The support arm of an operator's screen has two upright pivots, at elbow and wrist. At each, an upper aluminium piece turns on top of a lower aluminium casing. We need the ring that separates them and carries the weight.

- A steel pivot, 49.94 mm in diameter, passes through the middle.
- The casing's top face is flat from 50 to 84 mm across; outside this it is chamfered to 88 mm.
- The piece above is flat to 84 mm at the elbow. At the wrist it has a 70 mm collar.
- The upper piece must ride 2 mm above the casing. A stop screw's 12 mm point runs in a 13 mm slot in the pivot, so the height may err by less than 0.5 mm.
- Weight: up to 270 N at the elbow and 215 N at the wrist, hands on the keyboard included. Pivot and bore guide the joint against tilting.
- Motion: by hand, up to 140°, without grease.
- Quantity: 20 a year.

Aluminium turning on aluminium without grease would scuff, so the ring must be a material that slides dry on both faces. Acetal does, and it is stiff enough to keep the height.

The ring is 2 mm thick, which sets the upper piece at its height and centres the stop screw's point in its slot. The outside is 84 mm, the full flat of the casing; anything wider would overhang the chamfer. The bore is 50.3 mm, 0.36 mm larger than the pivot, so the ring turns freely and the pivot alone does the guiding.

Average pressure is low. At the elbow, 270 N on 3550 mm² is 0.08 MPa. At the wrist, even the 70 mm collar alone gives 215 N on 1860 mm², or 0.12 MPa.

At 20 a year a mould would not pay. The ring is turned and parted from rod, and one size serves both joints.

The part in FreeCAD (millimetres):

```python
"""Knuckle washer."""

import FreeCAD as App
import Part
from FreeCAD import Vector

KNUCKLE_D = 88
PIVOT_D = 50
WASHER_T = 2


def sleeve(outer, bore, z0, z1):
    base = Vector(0, 0, z0)
    body = Part.makeCylinder(outer / 2, z1 - z0, base)
    return body.cut(Part.makeCylinder(bore / 2, z1 - z0, base))


result = sleeve(KNUCKLE_D - 4, PIVOT_D + 0.3, 0, WASHER_T)
Part.show(result)
```
